A pipette's counter needs an axle for its carry gears, a cam and two pinions with 1.28 mm bores. It bridges a moulded frame between two plates, each 2 mm thick and drilled 1.26 mm in line; the lower plate's underside is the datum, and the upper plate's top face lies 30.8 mm above it. The clear span between plates is 26.8 mm.

It is put in from above, after the gears have been placed, and must find its way through all their bores and through a 1.26 mm hole in a flat spring under the upper plate. It must then stay put without turning. If the gears jam, the side push is at most about 5 N. There is steam at 121 °C between uses. Per year, 20,000 are needed.

The axle has to be thin, straight and rustproof, so it is hard-drawn 304 wire, headed and knurled, with no turning.

At 1.2 mm diameter it leaves 0.04 mm a side in the gears. With 5 N in the middle of the 26.8 mm span the bending moment is 33.5 N mm, which gives about 200 MPa. Hard-drawn wire bears that.

The leading end tapers to 0.8 mm over 0.3 mm, so it picks up each bore in turn. The last 1.3 mm under the head is knurled to 1.34 mm. That is 0.08 mm over the hole, and it grips in the upper plate only; everything below slides through freely.

A 2 mm head, 0.5 mm thick, lands on the plate and sets the depth. The shank is 30.5 mm long, so its point ends 0.3 mm inside the lower plate's underside.

The part in build123d (millimetres):

```python
"""Pinion axle, head up. z = 0 is its point, 0.3 mm above the lower plate's underside."""

from build123d import *

AXLE_D = 1.2
AXLE_L = 30.5
AXLE_HEAD = 1
AXLE_KNURL = AXLE_D + 0.14
KNURL_L = 1.3
AXLE_PROFILE = [(0, 0), (AXLE_D / 2 - 0.2, 0), (AXLE_D / 2, 0.3), (AXLE_D / 2, AXLE_L - KNURL_L - 0.1), (AXLE_KNURL / 2, AXLE_L - KNURL_L), (AXLE_KNURL / 2, AXLE_L),
                (AXLE_HEAD, AXLE_L), (AXLE_HEAD, AXLE_L + 0.3), (AXLE_HEAD - 0.2, AXLE_L + 0.5), (0, AXLE_L + 0.5)]


def section(*points):
    """A face to revolve about z, from (radius, height) points."""
    return Face(Wire.make_polygon([(r, 0, z) for r, z in points]))


with BuildPart() as axle:
    revolve(section(*AXLE_PROFILE), Axis.Z)

result = axle.part
```
